Needed: a ring that squeezes a slit steel hub onto a servo motor's 11 mm shaft.

- The hub is 14.98 mm across where the ring sits, over a length of 10.6 mm. It has a 1 mm slit right across and a 3.2 mm radial hole in line with the slit.
- The ring must stay in place along the hub when slack.
- It turns inside a 37 mm bore at 4050 rpm and should be balanced.
- One key hole, 8 mm across, leads in from outside at right angles to the axis. It passes the axis at 10.5 mm and points at the ring's middle.
- It transmits 2.4 Nm at peak, without slip.
- Dealers open and close it when they exchange motors.
- 2,000 a year.

One M4 screw across a single slit closes the ring, placed 10.5 mm from the axis so that the key meets it. C45 gives a strong thread for repeated use. The ring is turned from bar, 32 mm across and 10 mm wide, with a 15 mm bore.

The screw's seat is 5.5 mm from the slit's middle, in a 7.5 mm counterbore. The corner of its head reaches 16.9 mm from the axis, 1.6 mm inside the surrounding bore.

Opposite the slit, a 2.98 mm hole holds a pressed 3 mm pin that enters the hub, so the slack ring can't slide away. Slit and counterbore make that side light. Three 3.7 mm holes at 12 mm radius on the other side correct it: each removes 0.84 g, and together they shift the balance by 24 g mm.

CAD program (CadQuery, mm):

```python
"""Clamp ring."""

import math
import cadquery as cq

snug = 0.02  # interference round the pressed pin
clearance = {3: 3.4, 4: 4.5, 5: 5.5, 6: 6.6}
dowel_d = 3


def polar(r, angle):
    return (r * math.cos(math.radians(angle)), r * math.sin(math.radians(angle)))


hub_tube_d = 15
clamp_w = 10
clamp_d = 32
clamp_offset = 10.5
clamp_seat = 5.5
clamp_seat_d = 7.5
balance_d, balance_holes = 3.7, [polar(12, a) for a in (150, 210, 240)]  # they balance the ring's slit and counterbore
slit_w = 1


def clamp_screw_hole(size, seat, seat_d, reach):
    """Across a slit at y = 0: counterbore and clearance on the +y side, thread on the other."""
    return (
        cq.Workplane("XY")
        .polyline([
            (0, -reach), (size / 2, -reach), (size / 2, 0), (clearance[size] / 2, 0),
            (clearance[size] / 2, seat), (seat_d / 2, seat), (seat_d / 2, reach), (0, reach),
        ])
        .close()
        .revolve(360, (0, 0), (0, 1))
    )


ring = (
    cq.Workplane("XY")
    .circle(clamp_d / 2)
    .circle(hub_tube_d / 2)
    .extrude(clamp_w)
    .edges(cq.selectors.RadiusNthSelector(0))
    .chamfer(0.3)
    .edges(cq.selectors.RadiusNthSelector(-1))
    .chamfer(0.4)
)

slit = cq.Workplane("XY").box(clamp_d, slit_w, 3 * clamp_w, centered=(False, True, True))
screw_hole = clamp_screw_hole(4, clamp_seat, clamp_seat_d, clamp_d).translate((clamp_offset, 0, clamp_w / 2))

# a pin keeps the slack ring in its place on the hub
pin_hole = (
    cq.Workplane("YZ", origin=(0, 0, clamp_w / 2))
    .circle((dowel_d - snug) / 2)
    .extrude(-clamp_d)
)

balance = cq.Workplane("XY").pushPoints(balance_holes).circle(balance_d / 2).extrude(clamp_w)

result = ring.cut(slit).cut(screw_hole).cut(pin_hole).cut(balance)
```
